Design the hub that carries an encoder's glass disc and a small ring magnet on the end of a motor shaft. It turns at up to 6000 rpm and may reach 100 °C.

The shaft's end face is the datum, positive to the rear. The shaft ends in a stub 7.98 mm across and 6 mm long, with an M3 thread 7.5 mm deep. The disc, 1.1 mm thick with a bore of 12.05 mm, must have its front face at +2.0 mm. Its tracks are centred on the turning shaft before the bond sets. The magnet, 12 mm outside, 8 mm bore and 3 mm long, goes on behind the disc and must reach into a 14 mm hole in a circuit board that lies from +5.2 to +6.8 mm. A lamp's socket stands 11.1 mm from the axis, in front of the disc. The screw is a socket head M3 × 8, head 5.5 mm across. 60,000 a year.

Everything on the hub is round and has to run true, so I turn it from 6061-T6 bar. An 8 mm bore fits the stub over 5 mm and stops on the shaft's end face, 1 mm before the stub's shoulder, so only one face sets the disc's height.

A web 2 mm thick carries the screw, which leaves 6 mm of its thread in the shaft. The head sits in a 6 mm recess.

The disc rests on a flange 20 mm across and 1.5 mm thick, wide enough for a bond and 1.1 mm clear of the lamp's socket. Its seat is 12 mm, so the disc can shift 0.025 mm each way while it is centred. Behind it the hub steps down to a nose of 7.85 mm for the magnet. The magnet starts 0.2 mm behind the disc, so it never presses on the glass, and ends at +6.3 mm, inside the board's hole.

The model, in CadQuery:

```python
"""Disc hub. z runs to the rear from the hub's front end, so the shaft's end face lies at z = 5.

SHAFT_END_Z, HUB_Z and DISC_Z count from the motor's flange face; only their differences matter here."""

import cadquery as cq

CLEAR = {2.2: 2.5, 3: 3.4, 4: 4.5}  # clearance holes
STUB_D = 8
SHAFT_END_Z = 100.5
HUB_Z, HUB_D, HUB_FLANGE_D, HUB_FLANGE_T = 95.5, 12, 20, 1.5
HUB_WEB = 2
HUB_RECESS_D = 6
DISC_Z = 102.5
DISC_T = 1.1
COUNT_MAGNET = (12, 8, 3)  # outside, bore, thickness


def hub_corners():
    """The outside of the hub from its front to its nose, as (radius, z)."""
    r, flange, nose = HUB_D / 2, HUB_FLANGE_D / 2, (COUNT_MAGNET[1] - 0.15) / 2
    seat = DISC_Z - HUB_Z
    step = seat + DISC_T + 0.2
    end = step + COUNT_MAGNET[2]
    return [(r - 0.3, 0), (r, 0.3), (r, seat - HUB_FLANGE_T), (flange, seat - HUB_FLANGE_T), (flange, seat), (r, seat), (r, step - 0.3), (r - 0.3, step), (nose, step), (nose, end - 0.3), (nose - 0.3, end)]


corners, floor = hub_corners(), SHAFT_END_Z - HUB_Z
inside = [(HUB_RECESS_D / 2, corners[-1][1]), (HUB_RECESS_D / 2, floor + HUB_WEB), (CLEAR[3] / 2, floor + HUB_WEB), (CLEAR[3] / 2, floor), (STUB_D / 2, floor), (STUB_D / 2, 0.3), (STUB_D / 2 + 0.3, 0)]
hub = cq.Workplane("XZ").polyline(corners + inside).close().revolve(360, (0, 0), (0, 1))

result = hub
```
